A gear motor sets the stroke of a pipette by moving a plastic stop along this part. All distances run down from the underside of the motor's shelf. A thrust ring, 2.8 mm high with a 3.2 mm bore and 5.6 mm across, lies against the shelf. The motor's 3 mm shaft, which has a flat, ends at 7.8 mm. The stop is threaded over its full height of 8 mm; its top starts at 10.4 mm, where it needs an end stop, and it moves 13.2 mm down. A fixed lug with a 2.5 mm hole, from 32.1 to 34.7 mm, steadies the lower end. The shaft turns at 300 rpm, the whole travel may take 10 s, and the stop is placed in steps of 0.0127 mm by counting the shaft's angle. It must stay put without power while a returning plunger knocks it upward with about 5 N. We need 20,000 a year.

Brass runs well in a plastic nut and turns fast on an automatic lathe, which also cuts hub, thread and journal true to one another.

The thread is M4 × 0.5. The travel takes 26.4 turns, or 5.3 s, and one step is 9.1° of the shaft; a coarser thread would leave a smaller angle to count. Its lead angle, about 2.5°, is well below the friction angle, so knocks cannot turn it.

The hub is 5.8 mm across. Its upper face bears on the thrust ring, so the plunger's blow goes into the shelf and not into the gearbox. Its lower face is the stop's upper end stop. A 3 mm bore takes 5 mm of the shaft, and a cross hole takes an M2 set screw on the flat.

A 3.2 mm relief lets the threading tool run out below the hub. At the far end a 2.4 mm journal turns in the lug.

CAD program (FreeCAD, mm):

```python
"""Lead screw, upright as fitted: z runs up, and the underside of the motor's shelf is at z = 88.8."""

import FreeCAD as App
import Part
from FreeCAD import Vector

STROKE = 13.4
SET_TRAVEL = STROKE - 0.2
SEAT_Z = 54
COLLAR_T = 3
COLLAR_Z = SEAT_Z + STROKE
STOP_Z, STOP_H = COLLAR_Z + COLLAR_T, 8
MOTOR_Z = 91
HUB_D, HUB_END, SHAFT_L, SET_SCREW_Z = 5.8, 86, 10, 83.5
JOURNAL_D = 2.4
JOURNAL_L = 2.6
SCREW_END = STOP_Z - SET_TRAVEL - 0.4 - JOURNAL_L


def turned(*profile):
    """A solid of revolution about z from (radius, z) corners."""
    points = [Vector(r, 0, z) for r, z in profile]
    face = Part.Face(Part.makePolygon(points + points[:1]))
    return face.revolve(Vector(0, 0, 0), Vector(0, 0, 1), 360)


neck, r, end, shoulder = STOP_Z + STOP_H, HUB_D / 2, JOURNAL_D / 2, SCREW_END + JOURNAL_L
screw = turned((0, SCREW_END), (end - 0.2, SCREW_END), (end, SCREW_END + 0.2), (end, shoulder), (1.6, shoulder), (2, shoulder + 0.4), (2, neck - 1),
               (1.6, neck - 1), (1.6, neck), (r, neck), (r, HUB_END), (1.5, HUB_END), (1.5, MOTOR_Z - SHAFT_L - 1), (0, MOTOR_Z - SHAFT_L - 1.9))
screw = screw.cut(Part.makeCylinder(1, r + 1, Vector(0, 0, SET_SCREW_Z), Vector(1, 0, 0)))

result = screw
Part.show(result)
```
